This shell closes the front torso of a toy cat from above and carries the neck. Origin on the shoulder axis (x); seam z = 0; y rearward; mm.
- Lower half: recesses 4.55 across and 0.8 deep at (±16.6, -17.5) and (±16.6, 10), open to screws from below.
- Leg hubs: 15 mm journals at |x| 22 to 24, 28 mm rings outside.
- Shoulder gearbox: 3.6 mm peg towards -x from x -12.5, at y 0, z 12.5; 18 N. Its lid ends at x 7.5.
- Waist gearbox: pegs towards +y from y 34.8, at x ±12.5, z 0; 18 N each. Its lid ends at y 14.8.
- Rump: collar of 20 mm bore radius, y 36.9 to 39.3. A forced roll must end at 33°; the collar has a pocket above z 14 with walls at x ±13.6.
- Neck collar: 18 mm round, foot at y -7.5, z 24.2, screw holes 4.8 before and behind; plug of 9 x 2.8 passes. The toy may hang by its head, 4 N.
- Bib: 18 wide, 1.1 thick, from the collar down to y -25, z 9; its yoke, 22 wide, rings the collar from y -20 to 10.
- 100,000 a year.

The neck load and the roll stop set this half apart. It is moulded in ABS and parts on the seam, with walls of 1.9 mm.

The chest flows into a neck column, which ends in an 18.15 mm socket. Its floor is 1.5 mm thick and takes two screws from below, so 4 N on the head is a light load. A slot of 10 x 4 mm passes the plug.

Posts 4.4 mm across reach 0.8 mm past the seam into the recesses, with cored holes for tapping screws.

The rear end is half a spigot of 19.85 mm radius with a retaining flange. A key on it spans 6° to each side of the top at its crest. Its flanks meet the pocket walls at 33°, so the stop needs no extra piece.

The bib lies in a pocket 0.8 mm deep, which leaves 1.1 mm of wall and lets the bib stand 0.3 mm proud of the skin. On the throat a border 0.8 mm high frames it, so there the bib lies 0.5 mm below its frame. Ribs with half bores carry the hubs, and a fork and webs take the gearbox pegs.

The model, in FreeCAD:

```python
"""Chest top."""

import math
import FreeCAD as App
import Part
from FreeCAD import Vector

SPINE_Z = 71  # height above the floor, like CHIN_Z, of the shoulder axis and the seam of the torso; the model has that seam at z = 0
WAIST_Y = 36.5
NECK_Y = -7.5  # neck axis, and the seam of the head
CHIN_Z = 102
WAIST_RANGE = (-30, 30)
WALL = 1.8
THIN = 1.2  # gearbox, ribs and sleeves
SKIN_DRAFT = 1.5
CORE_DRAFT = 0.6
GAP = 0.15  # round a piece that lies in another
FAR = 40  # past any skin
PILOT_D, PASS_D, BOSS_D = 1.8, 2.5, 4.4
REGISTER = 0.8  # each boss stands in a recess of the other shell
CHEST_ROWS = ((-28, 0, 0, 0, 2.4), (-28, 12, 7, 8, 2.4), (-18.5, 27, 17.5, 24, 2.4), (-3, 32.5, 25, 29, 2.4), (13, 29, 25.5, 26.5, 2.2),
              (27, 25, 24.5, 25, 2), (37, 23.8, 23.8, 23.8, 2), (51, 21, 21, 21, 2), (62, 10, 10, 10, 2), (62, 0, 0, 0, 2))
NAPE_ROWS = ((-5, 17, 21, 26, 2.4), (12, 16, 20, 26, 2.4), (26, 14.7, 15.5, 25, 2.4), (50, 12.5, 12.5, 23, 2.4))
THROAT_ROWS = ((-27.3, 0, 0, 0, 2.2), (-27.3, 24, 9, 9, 2.2), (-20.5, 38, 23.5, 23, 2.2), (-10, 55, 28.2, 29, 2.2), (8, 62, 27.3, 30, 2.2), (20, 65, 31.5, 32, 2.2), (70, 65, 34, 34, 2.2))
NAPE_EDGE, NAPE_FLARE = 2.5, 16
COLLAR_D, COLLAR_FOOT = 18, -6.8
FLANGE_T = 1.5
COLLAR_SCREWS = ((0, -4.8), (0, 4.8))
NECK_SLOT = (10, 4)  # passes the plug of the head, JST SH of 9 x 2.8
BIB_WIDTH = 18
BIB_TIP = (-25, 9)
BIB_SUNK = 0.8
BIB_YOKE = ((0, -0.5, 10.7), (0, -8.5, 11.2))
BAND, BAND_RELIEF, BAND_TOP = ((0, NECK_Y, 14.3), (-5, -20.3, 7.4), (5, -20.3, 7.4)), 0.8, 27.8  # the raised border of the bib, from above
CHEST_SCREWS = ((-16.6, -17.5), (16.6, -17.5), (-16.6, 10), (16.6, 10))
WAIST_R, WAIST_BORE_R, WAIST_FLANGE_R, WAIST_LIP = 20, 18, 21.6, 2.8
WAIST_BEVEL_R = 22.5  # where the chest starts to fall into the groove
WAIST_STOP, WAIST_KEY = WAIST_RANGE[1] + 3, 6  # where a key ends a roll that a hand forces, and half its width, in degrees
WAIST_STOP_X, WAIST_STOP_Z = WAIST_FLANGE_R * math.sin(math.radians(WAIST_STOP + WAIST_KEY)), (14, WAIST_FLANGE_R * math.cos(math.radians(WAIST_STOP + WAIST_KEY)))
BEARING_X = (22, 24.1)  # the rib that carries a leg hub
RING_R = 14
HUB_D = 15
BOX_X, WAIST_BOX_Y = -12.5, 34.8  # where the floors of the shoulder gearbox (x) and the waist gearbox (y) lie
BOX_DEPTH = 18.8
BOX_TOP = BOX_DEPTH + THIN
BOX_PEGS = ((0, -12.5), (0, 12.5))
PEG_D = 3.6


def lean(height, angle=CORE_DRAFT):
    return abs(height) * math.tan(math.radians(angle))


def rod(at, d, z0, z1):
    return Part.makeCylinder(d / 2, abs(z1 - z0), Vector(*at, min(z0, z1)))


def prism(face, z0, z1):
    return face.translated(Vector(0, 0, z0)).extrude(Vector(0, 0, z1 - z0))


def post(at, d, root, tip, angle=CORE_DRAFT):
    """A boss or core pin along z: d across at its tip, and drafted toward its root."""
    return Part.makeCone(d / 2 + lean(tip - root, angle), d / 2, abs(tip - root), Vector(*at, root), Vector(0, 0, tip - root))


def pilot(at, mouth, floor):
    """The cored hole for a tapping screw."""
    return post(at, PILOT_D - 2 * lean(floor - mouth), mouth, floor)


def drafted(circles, root, tip, angle=CORE_DRAFT):
    """The belt round the circles at the root, narrowing toward the tip."""
    foot = belt(circles).OuterWire.translated(Vector(0, 0, root))
    head = belt(circles, lean(tip - root, angle)).OuterWire.translated(Vector(0, 0, tip))
    return Part.makeLoft([foot, head], True, True)


def rib(x0, x1, y0, y1, root, tip):
    """A rib or core blade along z with these sizes at its tip."""
    wires = []
    for grow, z in ((lean(tip - root), root), (0, tip)):
        points = [Vector(x0 - grow, y0 - grow, z), Vector(x1 + grow, y0 - grow, z), Vector(x1 + grow, y1 + grow, z), Vector(x0 - grow, y1 + grow, z)]
        wires.append(Part.makePolygon([*points, points[0]]))
    return Part.makeLoft(wires, True, True)


def polygon(points):
    points = [Vector(*point) for point in points]
    return Part.Face(Part.makePolygon([*points, points[0]]))


def half_turned(points):
    """The half above z = 0 of a body about y through points (radius, y)."""
    return polygon(points).revolve(Vector(0, 0, 0), Vector(0, -1, 0), 180)


def along_x(y, d, x0, x1, z=0):
    return Part.makeCylinder(d / 2, abs(x1 - x0), Vector(min(x0, x1), y, z), Vector(1, 0, 0))


def along_y(x, d, y0, y1, z=0):
    return Part.makeCylinder(d / 2, abs(y1 - y0), Vector(x, min(y0, y1), z), Vector(0, 1, 0))


def belt(circles, inset=0.0):
    """The face inside a line that runs anticlockwise round circles (x, y, radius), from one tangent to the next."""
    wheels = [(Vector(x, y, 0), r - inset) for x, y, r in circles]
    pairs = list(zip(wheels, wheels[1:] + wheels[:1]))
    normals = []  # as angles
    for (a, ra), (b, rb) in pairs:
        way = b - a
        normals.append(math.atan2(way.y, way.x) - math.acos((ra - rb) / way.Length))
    edges = []
    for k, ((centre, r), (after, r_after)) in enumerate(pairs):
        start, end = normals[k - 1], normals[k]
        middle = start + ((end - start) % math.tau) / 2
        p, q, s = [centre + Vector(math.cos(turn), math.sin(turn), 0) * r for turn in (start, middle, end)]
        edges.append(Part.Arc(p, q, s).toShape())
        edges.append(Part.LineSegment(s, after + Vector(math.cos(end), math.sin(end), 0) * r_after).toShape())
    return Part.Face(Part.Wire(edges))


def corners(x, y, width, height, r):
    """The circles of a rounded rectangle."""
    return tuple((x + i * (width / 2 - r), y + j * (height / 2 - r), r) for i, j in ((1, 1), (-1, 1), (-1, -1), (1, -1)))


def both(shapes):
    """The shapes on one side, and their mirror images on the other."""
    return [*shapes, *(shape.mirror(Vector(0, 0, 0), Vector(1, 0, 0)) for shape in shapes)]


def bosses(places, depths):
    """The bosses that stand in the registers of the other shell: their ends past the seam, their stems, and their pilot holes."""
    end = -REGISTER
    return ([rod(at, BOSS_D, end, 0.5) for at in places], [post(at, BOSS_D, FAR, 0) for at in places],
            [pilot(at, end - 0.5, depth) for at, depth in zip(places, depths)])


def faired(rows):
    """The smooth run of rows that the guide rows span."""
    for _ in range(5):
        cut = [tuple(a + (b - a) * t for a, b in zip(p, q)) for p, q in zip(rows, rows[1:]) for t in (0.25, 0.75)]
        rows = [rows[0], *cut[1:-1], rows[-1]]
    return rows


def egg(rows, upright=False):
    """A body with these rows along y (or z, if upright), as its reach from the origin in any direction, less an inset."""
    table = faired(rows)
    known = {}

    def holds(x, y, z):
        place, depth = (z, y) if upright else (y, z)
        if not table[0][0] < place < table[-1][0]:
            return False
        low, high = 0, len(table) - 1
        while high - low > 1:
            middle = (low + high) // 2
            if table[middle][0] <= place:
                low = middle
            else:
                high = middle
        t = (place - table[low][0]) / (table[high][0] - table[low][0])
        _, width, plus, minus, full = [a + (b - a) * t for a, b in zip(table[low], table[high])]
        return abs(x / width) ** full + abs(depth / (plus if depth > 0 else minus)) ** full < 1

    def skin(way):
        x, y, z = key = (way.x, way.y, way.z)
        if key not in known:
            near, far = 0, 90
            for _ in range(22):
                middle = (near + far) / 2
                near, far = (middle, far) if holds(x * middle, y * middle, z * middle) else (near, middle)
            known[key] = near
        return known[key]

    def reach(way, inset):
        length, step = skin(way), 0.02
        if not inset:
            return length
        across = way.cross(Vector(0.3, 0.5, 0.8)).normalize() * step
        slopes = [(skin((way + aside).normalize()) - skin((way - aside).normalize())) / (2 * step * length) for aside in (across, way.cross(across))]
        return length - inset * min(math.hypot(1, *slopes), 3.5)
    return reach


def blend(a, b, width):
    """The larger of two reaches, with a fillet where they come within the width of each other."""
    return max(a, b) + max(width - abs(a - b), 0) ** 2 / (4 * width) if width > 0 else max(a, b)


def dome(reach, inset, rings=26, spokes=64):
    """The half of a body above z = 0, lofted through rings, and leaning in from the seam for draft."""
    def spot(rise, turn):
        way = Vector(math.sin(turn) * math.cos(rise), math.cos(turn) * math.cos(rise), math.sin(rise))
        return way * (reach(way, inset) * (1 - lean(math.sin(rise), SKIN_DRAFT) * math.cos(rise) ** 8))

    loops = [[spot(math.radians(88.8) * i / rings, math.tau * k / spokes) for k in range(spokes)] for i in range(rings + 1)]
    tip = loops[-1]
    crown = sum(tip, Vector(0, 0, 0)) * (1 / spokes)
    normal = (tip[0] - tip[spokes // 2]).cross(tip[spokes // 4] - tip[-spokes // 4]).normalize()
    loops[-1] = [point - normal * (point - crown).dot(normal) for point in tip]
    wires = []
    for loop in loops:
        curve = Part.BSplineCurve()
        curve.interpolate(Points=loop, PeriodicFlag=True, Parameters=[float(k) for k in range(spokes + 1)])
        wires.append(Part.Wire([curve.toShape()]))
    return Part.makeLoft(wires, True, False, False, 8)


chest_reach = egg(CHEST_ROWS)
nape_reach = egg(NAPE_ROWS, upright=True)
throat_reach = egg(THROAT_ROWS)


def shoulders_reach(way, inset):
    """The chest, flowing into the neck; the neck is a column that the throat cuts off aslant."""
    neck = -blend(-nape_reach(way, inset), -throat_reach(way, inset), NAPE_EDGE)
    return blend(chest_reach(way, inset), neck, NAPE_FLARE * way.z ** 2)


def chest_skin(inset=0.0):
    return dome(shoulders_reach, inset)


def leg_bearings():
    """The ribs that carry the leg hubs, and the half bores for hubs and rings."""
    inner, outer = BEARING_X
    wall = rib(inner, outer, -RING_R - 2.5, RING_R + 2.5, FAR, 0)
    recess = along_x(0, 2 * RING_R + 0.8, outer, FAR).cut(wall)
    return both([wall]), both([along_x(0, HUB_D + 0.25, inner - 1, FAR).fuse(recess)])


def waist_keep(y, slope):
    """All that lies on the chest side of a shallow cone, which passes through y at the radius of the waist journal."""
    points = [(0, y - slope * WAIST_R), (2 * FAR, y + slope * (2 * FAR - WAIST_R)), (2 * FAR, y - 100), (0, y - 100)]
    return polygon(points).revolve(Vector(0, 0, 0), Vector(0, 1, 0), 360)


def bib_field(grow):
    """The U on the throat, and the yoke round the neck."""
    r = BIB_WIDTH / 2 + grow
    tongue = prism(belt(((0, BIB_WIDTH / 2, r), (0, 20, r + 0.6))), -4, 12)
    tongue = tongue.rotated(Vector(0, 0, 0), Vector(1, 0, 0), 45).translated(Vector(0, *BIB_TIP))
    return tongue.fuse(prism(belt(BIB_YOKE, -grow), 20, FAR))


COLLAR_SEAT = CHIN_Z + COLLAR_FOOT - SPINE_Z

journal, lip_end = WAIST_R - GAP, WAIST_Y + WAIST_LIP + 0.25
spigot = [(0, WAIST_Y - 1), (journal, WAIST_Y - 1), (journal, lip_end), (WAIST_FLANGE_R, lip_end + 0.15), (WAIST_FLANGE_R, lip_end + 1.5), (0, lip_end + 2.2)]
ribs, bores = leg_bearings()
peg, floor, lid = BOX_PEGS[1][1], BOX_X - 0.1, BOX_X + BOX_TOP + 0.1
ends, stems, pilots = bosses(CHEST_SCREWS, (11, 11, 17, 17))

outside = chest_skin()
outside = outside.fuse(chest_skin(-BAND_RELIEF).common(drafted(BAND, 1, BAND_TOP, SKIN_DRAFT)))
outside = outside.common(waist_keep(WAIST_Y + 0.2, -0.1))
outside = outside.common(waist_keep(WAIST_Y + WAIST_BEVEL_R - WAIST_R, -1))
outside = outside.fuse(half_turned(spigot))
stop = App.Rotation(Vector(0, -1, 0), WAIST_STOP)
flank = [stop.multVec(Vector(WAIST_STOP_X, WAIST_Y - 0.5, z)) for z in WAIST_STOP_Z]
key = polygon([*flank, *((-p.x, p.y, p.z) for p in flank[::-1])]).extrude(Vector(0, lip_end - WAIST_Y + 1, 0))
outside = outside.fuse(key)  # the key that stops the waist
outside = outside.cut(bib_field(GAP / 2).cut(chest_skin(BIB_SUNK)))
outside = outside.cut(post((0, NECK_Y), COLLAR_D + GAP, FAR, COLLAR_SEAT))
outside = outside.cut([rod((x, y + NECK_Y), PASS_D, COLLAR_SEAT - 2, COLLAR_SEAT + 1) for x, y in COLLAR_SCREWS])
outside = outside.cut(prism(belt(corners(0, NECK_Y, *NECK_SLOT, 1)), COLLAR_SEAT - 2, COLLAR_SEAT + 1))
outside = outside.fuse(ends)

inside = chest_skin(WALL + 0.1)
inside = inside.common(waist_keep(WAIST_BOX_Y + 0.25, -0.09))
inside = inside.fuse(half_turned([(0, WAIST_Y - 4), (WAIST_BORE_R, WAIST_Y - 4), (WAIST_BORE_R, lip_end + 4), (0, lip_end + 4)]))
inside = inside.cut(ribs)
inside = inside.fuse(bores)
fork = rib(floor - 1.8, floor, -4.2, 4.2, FAR, peg - 2)  # takes a peg of the shoulder gearbox
inside = inside.cut(fork.cut(rib(floor - 3, floor + 1, -PEG_D / 2 - 0.03, PEG_D / 2 + 0.03, 0, peg + PEG_D / 2 + 0.1)))
inside = inside.cut(rib(lid, lid + 1.4, -5, 0, FAR, 15))
web = rib(peg - 3.5, WAIST_BORE_R + 1, WAIST_BOX_Y + 0.2, WAIST_BOX_Y + 2, WAIST_BORE_R, 0)  # takes a peg of the waist gearbox
inside = inside.cut(both([web.cut(along_y(peg, PEG_D + 0.1, WAIST_BOX_Y - 1, WAIST_BOX_Y + 3))]))
waist_lid = WAIST_BOX_Y - BOX_TOP - 0.15
inside = inside.cut(rib(4, 9, waist_lid - 1.4, waist_lid, FAR, 14))
inside = inside.cut(post((0, NECK_Y), COLLAR_D + 3, FAR, COLLAR_SEAT - FLANGE_T))
inside = inside.cut(stems)
inside = inside.fuse(pilots)

result = outside.cut(inside).removeSplitter()
Part.show(result)
```
